Two lithium cells power a small robot, and each needs a contact at its plus end: 200 a year, for up to 2.8 A.

Datum: the tub's top face, and the back face of the contact's slot.

- Slot: 10.2 mm wide, 0.5 mm thick, open at the top, floor 10 mm down. In front of it a gate 6.8 mm wide runs on down past that floor and leads to the cell.
- Cell: axis 6.95 mm down. Its button is 6 mm across and 1 mm high. The wall that stops the cell's body is 3.3 mm in front of the slot's back.
- The contact must stay at least 0.3 mm behind that wall, even with no cell pressing on it, so that the flat end of a reversed cell can't reach it.
- A spring at the other end pushes the cell with 5 to 8 N.
- A lead is soldered on from behind, through a gap 3 mm wide.

The contact goes in from above and must stay put when cells are changed.

Up to 8 N presses on a point 2.7 mm in front of the slot's back. A plain leaf of 6 x 0.2 mm, 4 mm long, would see 8 x 4/0.04 = 800 MPa and yield, so the strip is folded into an arch whose tip comes to rest on its own back. The cell then pushes on something held at both ends. With no cell, the arch stands 3° further open and its crown 0.25 mm further out, 2.94 mm from the plate's back.

It is 0.2 mm phosphor bronze in spring temper, which conducts and solders well. It is laser-cut, formed and nickel plated against wear and tarnish. Bends have a 0.6 mm inner radius.

The plate, 10 x 9.6 mm, fills the slot's width and height, but not its thickness: loose, it could come 0.5 - 0.2 = 0.3 mm forward. The free crown would then be 3.24 mm from the slot's back and only about 0.05 mm behind the wall, 0.25 mm short of the need. So once the lead is soldered, a drop of thick epoxy goes from above into the 0.3 mm gap in front of each edge, clear of the arch. While it sets, the spring and a dummy cell press the plate against the slot's back. The free crown then stays 0.35 mm behind the wall. A tooth at each edge stands out 0.4 mm, ramped toward the slot's floor and square behind, so it slides in and bites when pulled. The leaf is 6 mm wide and passes the gate with 0.4 mm a side. It folds below the plate and comes back up, with its crown on the cell's axis. The plate's flat back takes the solder.

CAD program (build123d, mm):

```python
"""Cell contact. Plus contact, drawn as a cell presses it: its back lies on y = 0, and the arch toward -y has its tip on the back.
z = 0 at the plate's upper edge, 0.4 mm below the tub's top, and +z points down. It goes into its slot fold first,
and epoxy in front of the plate's edges (not drawn) keeps it against the slot's back"""

from build123d import *

CONTACT_T, CONTACT_R = 0.2, 0.6
CONTACT_PLATE = (10, 9.6)
CONTACT_LEAF_W = 6
CONTACT_BACK, CONTACT_LEG, CONTACT_TIP = 10.6, 4.2, 2.7
CONTACT_FOLD, CONTACT_NOSE = 165, 65
CONTACT_TOOTH = (0.4, 5, 7)  # out, from, to

middle, edge = CONTACT_R + CONTACT_T / 2, CONTACT_PLATE[0] / 2
out, low, high = CONTACT_TOOTH
with BuildPart() as contact:
    with BuildSketch(Plane.YZ):
        with BuildLine():
            back = Line((-CONTACT_T / 2, 0), (-CONTACT_T / 2, CONTACT_BACK))
            fold = JernArc(back @ 1, back % 1, middle, CONTACT_FOLD)
            leg = Line(fold @ 1, fold @ 1 + (fold % 1) * CONTACT_LEG)
            nose = JernArc(leg @ 1, leg % 1, middle, CONTACT_NOSE)
            Line(nose @ 1, nose @ 1 + (nose % 1) * CONTACT_TIP)
        trace(line_width=CONTACT_T)
    extrude(amount=CONTACT_LEAF_W / 2, both=True)
    # the plate, with a tooth at each edge that bites into its slot
    with BuildSketch(Plane.XZ):
        Polygon((0, 0), (edge, 0), (edge, low), (edge + out, low), (edge, high), (edge, CONTACT_PLATE[1]), (0, CONTACT_PLATE[1]), align=None)
        mirror(about=Plane.YZ)
    extrude(amount=CONTACT_T)

result = contact.part
```
